A robot's 80 mm round mast must stand over the very place where its two drive motors meet. This part bridges them. 1,000 a year are needed.

Datum: top of the steel deck under the mast's axis; x across the robot, z up.
1. Deck: four M6 bolts from above at (±50, ±50), two 5 mm dowels at (0, ±53).
2. Mast: lower end at z 54, with M5 screw ports at (±22.6, ±22.6), screwed from below. It must be centred.
3. Motors lie along x under the mast, one from each side, and end 12 mm short of its axis. They rise with the wheels. Keep |y| up to 26 free from |x| 12 outward, to z 40, and from |x| 28 outward, to z 45, where their sockets and leads are.
4. Cables come from the rear at x ±14, near z 26, in bundles of up to 20 mm, and go up into the mast through a 30 mm opening.
5. A push of 15 N at the camera, 1,530 mm above the deck, gives 23 N m in any direction.
6. The mast must stand square without adjustment.

The section that clears the motors is the same all along x: two legs, a top and two flanges. That makes it an extrusion, sawn to 120 mm, where a block milled from solid would turn most of its metal into chips.

The legs stand 72 mm apart, and the underside of the top is at z 46, 1 mm over the motors' highest point. The heads of the mast's screws hang from it to z 41, 1 mm over the motors' bodies, and reach out to |x| 26.9, 1.1 mm short of the sockets. The cables rise through the 24 mm gap between the motors. The load is mild. 23 N m across the legs is about 290 N in each, on 7 × 76 mm of metal where the cable holes pass. The bolts see some 115 N each. So the 7 mm legs, 8 mm flanges and 10 mm top are chosen for stiffness and for flat seats.

The mast drops into a milled seat, 80.6 mm across and 2 mm deep, round the 30 mm cable hole. The flanges are left as extruded, and 0.3 mm of error across their 124 mm would lean the camera by 3.7 mm. So the seat must be milled with the foot bolted to a flat plate by its four holes, as it will stand on the deck, and parallel to that plate within 0.05 mm. That leaves a lean of 0.9 mm. Four 5.5 mm holes take its screws. Two 22 mm holes, drilled straight through both legs, let the cables in. The dowel holes are 4.98 mm, so the pins stay in the foot.

CAD program (CadQuery, mm):

```python
"""Mast foot. A length of extruded bridge section that stands over both gearmotors."""

import math
import cadquery as cq

mast_r = 40
foot_l, foot_w, foot_h, foot_flange, foot_leg, foot_top, foot_recess = 120, 124, 56, 8, 7, 10, 2
foot_span, foot_cable_d, foot_seat_r = 72, 30, mast_r + 0.3
foot_holes = [(x, y) for y in (-50, 50) for x in (-50, 50)]
dowel_spots = [(0, -53), (0, 53)]
tunnel_xs, tunnel_z, tunnel_d = (-14, 14), 26, 22
port_circle = 32
port_spots = [(port_circle * math.cos(math.radians(a)), port_circle * math.sin(math.radians(a))) for a in (45, 135, 225, 315)]


def foot_section():
    inner, outer, toe, under = foot_span / 2, foot_span / 2 + foot_leg, foot_w / 2, foot_h - foot_top
    half = [(inner, under), (inner, 0), (toe, 0), (toe, foot_flange), (outer, foot_flange), (outer, foot_h)]
    return cq.Workplane("YZ").polyline(half + [(-y, z) for y, z in half[::-1]]).close()


def corners(y, z):
    """The pair of long edges at height z, no further out than y."""
    return cq.selectors.BoxSelector((-1, -y - 1, z - 1), (1, y + 1, z + 1))


part = (
    foot_section()
    .extrude(foot_l / 2, both=True)
    .edges(corners(foot_span / 2, foot_h - foot_top))
    .fillet(4)
    .edges(corners(foot_span / 2 + foot_leg, foot_flange))
    .fillet(1.5)
    .edges("|X and (<Z or >Z or <Y or >Y)")
    .fillet(1)
)

part = (
    part.faces(">Z")
    .workplane(origin=(0, 0, 0))
    .circle(foot_seat_r)
    .cutBlind(-foot_recess)
    .pushPoints([(0, 0)])
    .hole(foot_cable_d)
    .pushPoints(port_spots)
    .hole(5.5)
    .pushPoints(foot_holes)
    .hole(6.6)
    .pushPoints(dowel_spots)
    .hole(4.98)
)

result = (
    part.copyWorkplane(cq.Workplane("XZ", origin=(0, -foot_w / 2, 0)))
    .pushPoints([(x, tunnel_z) for x in tunnel_xs])
    .hole(tunnel_d)
)
```
